Paint mist and wet cloths must be kept off the upright servomotor that turns a painting robot, whose upper part stands out of the turret casting. The casting offers a flat face sloping at 45°, with a 257 × 140 mm opening; from the datum at its centre, M4 threads lie 108 mm down the slope, level with the datum and 124 mm up the slope, each 80.5 mm to both sides. Square to that face, the 130 mm wide motor stands out 101 mm at 15 mm up the slope and 94 mm at 28 mm down it, and from there its outline falls away at 45° both ways; fitters must be able to lift the cover off for service, and 300 are wanted a year.

This is a light cover that carries no load, so I mould it in black ABS with an even 3 mm wall.

The motor's outline falls at 45° to the joint face, so the hood's two ends do the same. They follow the motor's back and top, and keep the hood small. It is 108 mm high, which leaves 4 mm over the motor's highest point. Its sides lean in by 2°, enough to release from the mould, and still clear the motor by about 3 mm.

Every surface opens toward the joint face, so a plain two-part tool makes it without slides. The upper edges are rounded at 7 mm, which wipes clean.

A 300 × 173 mm rim, 3 mm thick, rests on the casting around the opening. It gives room for a bead of sealant and has six 5 mm holes for the M4 screws.

CAD program (build123d, mm):

```python
"""Motor hood."""

import math
from functools import cache
from build123d import *

CLEAR = {3: 3.4, 4: 4.5, 5: 5.5, 6: 6.6, 8: 9, 10: 11, 12: 14, 14: 15.5, 16: 18}
COVER_WALL = 3


def chain(bends):
    """A face bounded by corners [point] and arcs [start, middle, end], with straight lines between them."""
    edges = []
    for bend, following in zip(bends, bends[1:] + bends[:1]):
        if len(bend) == 3:
            edges.append(Edge.make_three_point_arc(*bend))
        if (bend[-1] - following[0]).length > 1e-6:
            edges.append(Edge.make_line(bend[-1], following[0]))
    return Face(Wire(edges))


def rounded(points):
    """A polygon, anticlockwise; a third number rounds that corner."""
    bends = []
    for before, point, after in zip(points[-1:] + points[:-1], points, points[1:] + points[:1]):
        p = Vector(*point[:2])
        if len(point) == 2:
            bends.append([p])
            continue
        a, b = (Vector(*before[:2]) - p).normalized(), (Vector(*after[:2]) - p).normalized()
        half, r = math.acos(a.dot(b)) / 2, point[2]
        bends.append([p + a * (r / math.tan(half)), p + (a + b).normalized() * (r / math.sin(half) - r), p + b * (r / math.tan(half))])
    return chain(bends)


def oblong(x0, x1, y0, y1, r):
    return rounded([(x0, y0, r), (x1, y0, r), (x1, y1, r), (x0, y1, r)])


def lay(sketch, plane, z=0):
    return plane.offset(z).location * sketch


def prism(sketch, z0, z1, plane=Plane.XY, mode=Mode.ADD):
    extrude(lay(sketch, plane, z0), z1 - z0, dir=plane.z_dir, mode=mode)


def disc(d, z0, z1, plane=Plane.XY, mode=Mode.ADD, at=((0, 0),)):
    with BuildSketch() as circles:
        with Locations(*at):
            Circle(d / 2)
    prism(circles.sketch, z0, z1, plane, mode)


HOOD_SCREWS = [(u, v) for u in (-108, 0, 124) for v in (-80.5, 80.5)]


def hood_form(wall):
    with BuildPart() as form:
        loft([lay(oblong(u0 + 1.4 * wall, u1 - 1.4 * wall, wall - half, half - wall, 18 - wall), Plane.XY, z)
              for z, u0, u1, half in ((0, -138, 137, 74.5), (108 - wall, -30 - wall, 29 + wall, 70.5))])
        fillet(form.faces().sort_by(Axis.Z)[-1].edges(), 7 - wall)
        if not wall:
            loft([lay(oblong(-150 + lean, 150 - lean, lean - 86.5, 86.5 - lean, 32), Plane.XY, z) for z, lean in ((0, 0), (COVER_WALL, 0.3))])
    return form.part


def shell(form):
    with BuildPart() as cover:
        add(form(0))
        add(form(COVER_WALL), mode=Mode.SUBTRACT)
    return cover.part


@cache
def make_motor_hood():
    with BuildPart() as hood:
        add(shell(hood_form))
        disc(CLEAR[4] + 0.5, 0, COVER_WALL, mode=Mode.SUBTRACT, at=HOOD_SCREWS)
    return hood.part


result = make_motor_hood()
```
